This shell ties the two side bars of a powered knee brace to the right thigh, indoors, and passes on up to 119 N m; five a year. In mm from the knee axis (x inward, y back, z up), the thigh grows from 104x106 at z 12 to 198x194 at z 376; the 20x8 outer bar runs at x -61.5 to z 70, then out to -89.5 at z 238, with 5 mm rivets at z 105, 142, 179, 217, and the 20x5 inner bar from 61.5 at z 70 to 87.5 at z 205, riveted at z 100, 145, 189. Inside the outer bar a 100x36x4 plate with six M4 screws sits at y 27, z 320, leaning back 15°; 50 mm straps close behind at z 130 and 238, and tape and boards up to 84 mm long and 36 mm wide stick on in front and outside.

The shell has to follow one thigh closely and reach round its widest line, so it would not leave a rigid forming tool. At five a year I sinter it in PA12. It covers the front and both sides and stays open behind, where the straps close it. Between them 119 N m is about 1.1 kN (119 N m / 108 mm), so each strap gets raised rivet seats.

The wall is 4 mm and grows inward to 7 mm on the outer side, toward the clamped plate. That plate lies in a recess and leaves 4 mm of nylon between itself and the bar. Both bars lie on raised rivet seats outside the skin, and the inner heads of all rivets are sunk so that they spare the leg. Domed heads would not all be sunk far enough on the bars' rivets: at z 105 on the outer side 4 mm of nylon, a 1 mm washer and a 3 mm dome need 8 mm and the wall has 7, and at z 100 and 189 on the inner side 3 mm of nylon and the dome need 6 mm and it has little over 5. Such heads would stand about 1 mm into the leg's room, and a wall grown inward to cover them would press on the thigh just as they would. So I have the inner heads of the bars' rivets set flat, 2 mm high and about 8 mm across, which takes the same metal as the 3 mm dome and fits the 11 mm spot faces: they need 4 + 1 + 2 = 7 mm on the outer side and 3 + 2 = 5 mm on the inner side, and the wall has that. These heads are formed as the bars are riveted on, so the shell itself has only the rivets' holes and spot faces. A ridge up the front and a round bead on the outer side stiffen the open shape. Flats take the boards and the tape. The front has a rounded window of 70 x 48 mm, which cuts the ridge in two, so that from z 187 to 235 the ridge does not help.

The part in build123d (millimetres):

```python
"""Thigh shell."""

import collections
import functools
import math
from build123d import *

WALL = 4
FULLNESS = 2.3
THIGH_GIRTHS = [(12, -56, 56, -58, 56), (64, -59, 59, -69, 62), (116, -68, 69, -79, 70), (168, -76, 78, -89, 78),
                (220, -81, 92, -96, 85), (272, -86, 111, -101, 90), (324, -89, 118, -104, 94), (376, -90, 119, -106, 96)]
THIGH_SIDE_EXTRA = (0, 1, 2, 3, 3, 3, 3, 3)
THIGH_OUTER_TRIM = [(14, 20, 8), (62, 132, 90), (77, 250, 120), (83, 316, 30), (56, 372, 24), (-130, 372, 1), (-130, 100, 1), (-52, 94, 30),
                    (-22, 20, 14)]
THIGH_INNER_TRIM = [(14, 20, 8), (38, 110, 90), (44, 250, 60), (44, 372, 1), (-130, 372, 1), (-130, 100, 1), (-52, 94, 30), (-22, 20, 14)]
THIGH_TOP_TRIM = [(-130, 374, 1), (-62, 374, 40), (20, 335, 150), (88, 316, 70), (140, 245, 1), (140, 390, 1), (-130, 390, 1)]
THIGH_BACK_EDGE = -39  # the outer side ends blunt behind the thigh
WINDOW_AT, WINDOW_SIZE = (8, 211), (70, 48)
RIDGE = [(84, 7, 5), (135, 10, 7), (186, 13, 10), (260, 10, 7), (350, 7, 5)]  # up the front: height, half width, half depth
BEAD = [(120, 218), (170, 222), (225, 226), (268, 222), (292, 210), (298, 196)]  # stiffens the outer side: height, angle round the leg
BEAD_D, BEAD_SUNK = 16, 4.5
STRIP_SIZE = (84, 23)
PATCH_SIZE = (40, 36)
RIVET_D, BAR_RIVET_D, RIVET_PLAY = 4, 5, 0.2
RIVET_GRIP, BAR_RIVET_GRIP, LONG_RIVET_GRIP = 7, 8, 13  # the bar rivets' inner heads are set flat, 2 mm high, to stay within the wall
RIVET_HOLE = RIVET_D + RIVET_PLAY
RIVET_WASHER = (10, 5.3, 1)  # ISO 7089, under the inner heads of the outer bars' rivets
Hinge = collections.namedtuple("Hinge", "t r gap tongue_t shoulder seat bar_t")
OUTER, INNER = Hinge(18, 17, 9, 6.9, 17.5, 13, 8), Hinge(12, 14, 6, 4.9, 23, 14, 5)
BAR_FACE = 61.5
BAR_W = 20
BAR_FROM = 28
CHANNEL_FROM = 25
THIGH_BAR = [(BAR_FROM, 0), (70, 0, 13), (205, 26)]
THIGH_BAR_RIVETS = [(1, 31), (1, 76), (1, 121)]
THIGH_BAR_SET = 28
OUTER_THIGH_BAR = [(BAR_FROM, 0), (70, 0, 20), (238, THIGH_BAR_SET, 20), (314, THIGH_BAR_SET)]
OUTER_THIGH_RIVETS = [(1, 35), (1, 73), (1, 111), (1, 149)]
TILT_BOARD = (66, 12)
EMG_BOARD, EMG_WALL, EMG_PLAY, EMG_ROOM = (52, 24), 1.5, 0.3, 6.6
EMG_HOUSING = (EMG_BOARD[0] + 2 * EMG_WALL, EMG_BOARD[1] + 2 * (EMG_WALL + EMG_PLAY), EMG_ROOM + 2 * EMG_WALL)
BRACKET_LAND = 4
BRACKET = [(-50, -7), (-34, -18), (34, -18), (50, -7), (50, 7), (34, 18), (-34, 18), (-50, 7)]
BRACKET_EYES, BRACKET_EYE_D = (-33.5, 33.5), 12
BRACKET_SCREWS = [(-45, 0), (-26, -12.5), (-26, 12.5), (45, 0), (31, -12.5), (31, 12.5)]
POST_AT = 5
POST_SCREWS = [(x, y) for x in (-14, 14) for y in (-11.5, 11.5)]
TOP_PIN = (-128, 28, 325)
THIGH_PAD_X = -BAR_FACE - THIGH_BAR_SET
THIGH_BRACKET_LEAN = 15
WEB_T, STRAP_W, INSTEP_W, NARROW_W = 1.5, 50, 38, 20
LAP_GAP = 0.5  # where a strap lies on itself, hooks and loops fill this gap and close it
CHAFE_T, CHAFE_BACK, LOOP_WIRE = 3, 9, 3
LOOPS = {STRAP_W: (19, 33), INSTEP_W: (19, 33), NARROW_W: (12, 23)}  # from the chafe's rivet to the near and the far side of its loop
STRAP_END = 14  # webbing behind the rivets
STRAP_PLATE, STRAP_RIVETS = (14, 46, 2), (-13, 13)  # clamps the fixed end of a strap that carries the drive


def polar(r, angle):
    return Vector(r * math.cos(math.radians(angle)), r * math.sin(math.radians(angle)))


def on_girth(girth, angle, inset=0):
    """The point of a girth at that angle: 0 is the inner side, 90 the back."""
    z, x0, x1, y0, y1 = girth
    way = polar(1, angle)
    c, s, _ = way / (abs(way.X) ** FULLNESS + abs(way.Y) ** FULLNESS) ** (1 / FULLNESS)
    return Vector((x0 + x1) / 2 + ((x1 - x0) / 2 - inset) * c, ((y1 if s > 0 else -y0) - inset) * s, z)


def on_skin(girths, z, angle):
    low, high = next((a, b) for a, b in zip(girths, girths[1:]) if z <= b[0])
    return on_girth([a + (b - a) * (z - low[0]) / (high[0] - low[0]) for a, b in zip(low, high)], angle)


def skin(girths, inset=0):
    """The leg's shape, lofted through its girths."""
    with BuildPart() as leg:
        for girth in girths:
            with BuildSketch(Plane.XY.offset(girth[0])):
                with BuildLine():
                    add(Edge.make_spline([tuple(on_girth(girth, angle, inset))[:2] for angle in range(90, 450, 18)], periodic=True,
                                         parameters=list(range(21))))
                make_face()
        loft()
    return leg.part


def hollow(girths, side=(0,) * 8, back=(0,) * 8):
    """The room for the leg inside a shell; it runs out at both ends."""
    ends = (-2, *[0] * (len(girths) - 2), 2)
    return skin([(z + dz, x0 + dx, x1, y0, y1 - dy) for (z, x0, x1, y0, y1), dz, dx, dy in zip(girths, ends, side, back)], WALL)


def land(girths, z, angle, proud=0):
    """A plane that touches the skin; its X runs up the limb."""
    up = on_skin(girths, z + 20, angle) - on_skin(girths, z - 20, angle)
    out = (on_skin(girths, z, angle + 4) - on_skin(girths, z, angle - 4)).cross(up).normalized()
    return Plane(on_skin(girths, z, angle) + out * proud, x_dir=up, z_dir=out)


def upright_seat(girths, z, angle, proud):
    """A strap's rivet seat: its place in the strap's plane, and the way it faces."""
    along = on_skin(girths, z, angle + 4) - on_skin(girths, z, angle - 4)
    out = Vector(along.Y, -along.X).normalized()
    return on_skin(girths, z, angle) - Vector(0, 0, z) + out * proud, out


def rounded_outline(corners):
    with BuildSketch() as outline:
        with BuildLine():
            FilletPolyline([c[:2] for c in corners], radius=[c[2] for c in corners], close=True)
        make_face()
    return outline.sketch


def straights(path):
    """Start and end of each straight run of a centre line."""
    corners = [Vector(p[:2]) for p in path]
    ways = [(b - a).normalized() for a, b in zip(corners, corners[1:])]
    back = [0, *(p[2] * math.tan(math.radians(u.get_angle(v)) / 2) for p, u, v in zip(path[1:], ways, ways[1:])), 0]
    return [(corners[k] + way * back[k], corners[k + 1] - way * back[k + 1]) for k, way in enumerate(ways)]


def strip(path, thickness, width, corner=0):
    """A bent strip on a centre line in the XZ plane, its width along Y."""
    beside = lambda a, b, by: [p + Vector(0, 0, by).cross((b - a).normalized()) for p in (a, b)]
    faces = [[beside(a, b, by) for a, b in straights(path)] for by in (-thickness / 2, thickness / 2)]
    with BuildPart() as bent:
        with BuildSketch(Plane.XZ):
            with BuildLine():
                for runs in faces:
                    for a, b in runs:
                        Line(a, b)
                    for (a, b), (c, _) in zip(runs, runs[1:]):
                        TangentArc(b, c, tangent=b - a)
                for end in (0, -1):
                    Line(faces[0][end][end], faces[1][end][end])
            make_face()
        extrude(amount=width / 2, both=True)
        if corner:
            tip = Vector(path[-1][0], 0, path[-1][1])
            fillet([e for e in bent.edges() if abs(e.length - thickness) < 1e-3 and (e.center() - tip).length < width / 2 + 0.01], corner)
    return bent.part


def on_strip(path, run, along):
    """The plane on a strip's centre line, so far along a run from its first corner."""
    a, b = (Vector(p[0], 0, p[1]) for p in path[run:run + 2])
    way = (b - a).normalized()
    return Plane(a + way * along, x_dir=way, z_dir=way.cross(Vector(0, 1, 0)))


def side(x, up, out=None):
    """A place on a joint's axis: X runs up or down the limb, Z away from the leg."""
    return Plane((x, 0, 0), x_dir=(0, 0, up), z_dir=(out or math.copysign(1, x), 0, 0)).location


FROM_FLOOR = (Align.CENTER, Align.CENTER, Align.MIN)
FROM_TOP = (Align.CENTER, Align.CENTER, Align.MAX)


class Strap:
    """Webbing that is riveted at one seat, passes through the loop of a chafe at the other, and folds back on itself."""

    def __init__(self, frame, width, anchor, chafe, reach, radii, *tail):
        self.frame, self.width = frame, width
        onward = lambda out: Vector(-out.Y, out.X) * math.copysign(1, out.X * reach)
        self.anchor, self.chafe = (Plane(at, x_dir=onward(out), z_dir=out) for at, out in (anchor, chafe))
        spot = lambda seat, along, above: tuple(seat.origin + seat.x_dir * along + seat.z_dir * above)[:2]
        corner = lambda seat, above, y: spot(seat, (y - seat.origin.Y - seat.z_dir.Y * above) / seat.x_dir.Y, above)
        fold, lap, far = (LOOP_WIRE + WEB_T) / 2, WEB_T + LAP_GAP, LOOPS[width][1]
        outer = reach + math.copysign(lap, reach)
        self.path = [spot(self.anchor, -STRAP_END, WEB_T / 2), (*corner(self.anchor, WEB_T / 2, reach), radii[0]),
                     (*corner(self.chafe, 0, reach), radii[1]), (*spot(self.chafe, far - fold, 0), fold),
                     (*spot(self.chafe, far - fold, 2 * CHAFE_T + 0.2), fold), (*corner(self.chafe, 2 * CHAFE_T + 0.2, outer), radii[1] + lap),
                     (tail[0][0], outer, tail[0][1]), *tail[1:]]
        across, plate = (STRAP_RIVETS, STRAP_PLATE[2]) if width == STRAP_W else ((0,), 0)
        self.holes = [(0, STRAP_END, y) for y in across]
        self.anchor_seat, self.chafe_seat = frame * self.anchor.location, frame * self.chafe.location
        self.seats = [*[(self.anchor_seat * Pos(0, y), WEB_T + plate) for y in across], (self.chafe_seat, CHAFE_T)]

    def close_behind(self, back, radius):
        """Runs the fixed end on round the back of the leg, to end under the chafe."""
        x = self.path[0][0]
        self.path = [(-x, -STRAP_END), (-x, back, radius), (x, back, radius), *self.path[1:]]
        self.holes = [(0, STRAP_END, 0), (2, back, 0)]
        self.seats[1] = (self.chafe_seat * Pos(0, 0, -WEB_T), WEB_T + CHAFE_T)


def upright_strap(girths, z, anchor, chafe, *run):
    """A wide strap round a shell; anchor and chafe are (angle, proud)."""
    return Strap(Pos(0, 0, z), STRAP_W, upright_seat(girths, z, *anchor), upright_seat(girths, z, *chafe), *run)


LOWER_STRAP = upright_strap(THIGH_GIRTHS, 130, (19, 6), (152, 5), 84, (50, 22), (40, 70), (84, 68))
UPPER_STRAP = upright_strap(THIGH_GIRTHS, 238, (14, 9), (147, 3.5), 98, (70, 24), (52, 72), (72, 93))


def bar_seats(bar, hinge, path, rivets):
    return [(bar * on_strip(path, *hole).offset(-hinge.bar_t / 2).location, hinge.bar_t) for hole in rivets]


THIGH_BARS, SHANK_BARS = ([side(s * (BAR_FACE + hinge.bar_t / 2), up) for s, hinge in ((-1, OUTER), (1, INNER))] for up in (1, -1))
OUTER_THIGH_SEATS = bar_seats(THIGH_BARS[0], OUTER, OUTER_THIGH_BAR, OUTER_THIGH_RIVETS)
THIGH_BAR_SEATS = bar_seats(THIGH_BARS[1], INNER, THIGH_BAR, THIGH_BAR_RIVETS)
THIGH_BRACKET = Pos(0, *TOP_PIN[1:]) * Rot(-THIGH_BRACKET_LEAN, 0, 0) * side(THIGH_PAD_X, 1) * Pos(-POST_AT, 0)
STRIP_LAND, PATCH_LAND, TILT_LAND = land(THIGH_GIRTHS, 141, 253, 0.6), land(THIGH_GIRTHS, 345, 192, 0.6), land(THIGH_GIRTHS, 318, 240, 0.8)
EMG_LAND = land(THIGH_GIRTHS, 331, 220, 0.8)


def raise_seats(seats):
    with Locations(*[seat for seat, _ in seats]):
        Cone(12, 8, 20, align=FROM_TOP)


def raise_lips(*straps):
    """A lip behind each chafe keeps it in line."""
    with Locations(*[strap.chafe_seat * Pos(-CHAFE_BACK - 0.2, 0, CHAFE_T - 1) for strap in straps]):
        Box(2.5, 16, 14, align=(Align.MAX, Align.CENTER, Align.MAX))


def raise_land(place, size):
    """A flat for something that is stuck on."""
    with Locations(place):
        Box(size[0] + 1, size[1] + 1, 8, align=FROM_TOP)
        Box(size[0] + 1, size[1] + 1, 4, align=FROM_FLOOR, mode=Mode.SUBTRACT)


def drill_seats(seats, d=RIVET_D, grip=RIVET_GRIP):
    """A rivet hole at each seat, and a spot face that sinks the inner head."""
    with Locations(*[seat for seat, _ in seats]):
        Cylinder((d + RIVET_PLAY) / 2, 20, mode=Mode.SUBTRACT)
    with Locations(*[seat * Pos(0, 0, outer - grip) for seat, outer in seats]):
        Cylinder(d + 0.5, 20, align=FROM_TOP, mode=Mode.SUBTRACT)


def bracket_outline(grow=0):
    with BuildSketch() as outline:
        Polygon(*BRACKET, align=None)
        fillet(outline.vertices(), 5)
        if grow:
            offset(amount=grow)
    return outline.sketch


def bracket_holes(small, large=0, eyes=False):
    """For the six M4 screws through the shell, for the four M5 screws that hold the actuator's post to the outer bar, and for lightness."""
    with BuildSketch() as holes:
        with Locations(*BRACKET_SCREWS):
            Circle(small / 2)
        if large:
            with Locations(*[(POST_AT + x, y) for x, y in POST_SCREWS]):
                Circle(large / 2)
        if eyes:
            with Locations(*[(x, 0) for x in BRACKET_EYES]):
                Circle(BRACKET_EYE_D / 2)
    return holes.sketch


def bed_bracket(place):
    """Screw holes through a bracket's pad, and the recess for its backing plate."""
    extrude(place * bracket_holes(4.6, 5.6), amount=-12, mode=Mode.SUBTRACT)
    extrude(place * Pos(0, 0, -BRACKET_LAND) * bracket_outline(0.4), amount=-30, mode=Mode.SUBTRACT)


def bed_bars(bars, *paths):
    """Keeps the room of each side bar and of its hinge clear; the bars lie on their rivet seats."""
    for bar, hinge, path in zip(bars, (OUTER, INNER), paths):
        with Locations(bar * Pos(0, 0, 2.02)):
            add(strip([*path[:-1], tuple(on_strip(path[::-1], 0, -2.5).origin)[::2]], hinge.bar_t + 4, BAR_W + 1), mode=Mode.SUBTRACT)
        with Locations(bar):
            Box(2 * CHANNEL_FROM + 2, 2 * hinge.r + 1, hinge.t + 1, mode=Mode.SUBTRACT)


@functools.cache
def make_thigh_shell():
    strap_seats = LOWER_STRAP.seats + UPPER_STRAP.seats
    lands = [(STRIP_LAND, STRIP_SIZE), (PATCH_LAND, PATCH_SIZE), (TILT_LAND, TILT_BOARD), (EMG_LAND, EMG_HOUSING)]
    with BuildPart() as shell:
        add(skin(THIGH_GIRTHS))
        for z, across, deep in RIDGE:
            with BuildSketch(Plane(on_skin(THIGH_GIRTHS, z, 268) + Vector(0, 2, 0))):
                Ellipse(across, deep)
        loft()
        with BuildLine() as bead:
            Spline([land(THIGH_GIRTHS, z, angle, -BEAD_SUNK - 4.5 * (k in (0, len(BEAD) - 1))).origin for k, (z, angle) in enumerate(BEAD)])
        with BuildSketch(Plane(bead.line @ 0, z_dir=bead.line % 0)):
            Circle(BEAD_D / 2)
        sweep(path=bead.line)
        extrude(THIGH_BRACKET * bracket_outline(3), amount=-24)
        raise_seats(OUTER_THIGH_SEATS + THIGH_BAR_SEATS + strap_seats)
        raise_lips(LOWER_STRAP, UPPER_STRAP)
        for plane, size in lands:
            raise_land(plane, size)
        add(hollow(THIGH_GIRTHS, side=THIGH_SIDE_EXTRA), mode=Mode.SUBTRACT)
        with BuildPart(mode=Mode.INTERSECT):
            extrude(Plane.YZ * rounded_outline(THIGH_OUTER_TRIM), amount=140, dir=(-1, 0, 0))
            extrude(Plane.YZ * rounded_outline(THIGH_INNER_TRIM), amount=140, dir=(1, 0, 0))
        extrude(Plane.XZ * rounded_outline(THIGH_TOP_TRIM), amount=140, both=True, mode=Mode.SUBTRACT)
        with BuildSketch(Plane.XZ):
            with Locations(WINDOW_AT):
                RectangleRounded(*WINDOW_SIZE, 23)
        extrude(amount=140, mode=Mode.SUBTRACT)
        Box(-THIGH_BACK_EDGE, 140, THIGH_GIRTHS[-1][0], align=(Align.MAX, Align.MIN, Align.MIN), mode=Mode.SUBTRACT)
        bed_bars(THIGH_BARS, OUTER_THIGH_BAR, THIGH_BAR)
        bed_bracket(THIGH_BRACKET)
        drill_seats(OUTER_THIGH_SEATS, BAR_RIVET_D, LONG_RIVET_GRIP - RIVET_WASHER[2])
        drill_seats(THIGH_BAR_SEATS, BAR_RIVET_D, BAR_RIVET_GRIP)
        drill_seats(strap_seats)
    return shell.part


def make_chafe(width):
    near, taper = LOOPS[width][0], 0.14 * width
    half = [(-CHAFE_BACK, width / 2 - taper, taper + 1), (near - 10, width / 2, 10), (near, width / 2, 0.2)]
    with BuildPart() as chafe:
        extrude(rounded_outline([(x, -y, r) for x, y, r in half] + half[::-1]), amount=CHAFE_T, dir=(0, 0, 1))
        Hole(RIVET_HOLE / 2)
        with Locations(Pos(near, 0, CHAFE_T + 0.1) * Rot(90, 0, 0)):
            Cylinder(CHAFE_T - 0.1, width)
            Cylinder(LOOP_WIRE / 2 + 0.02, width, mode=Mode.SUBTRACT)
    return chafe.part


chafe = make_chafe(STRAP_W)

result = make_thigh_shell()
```
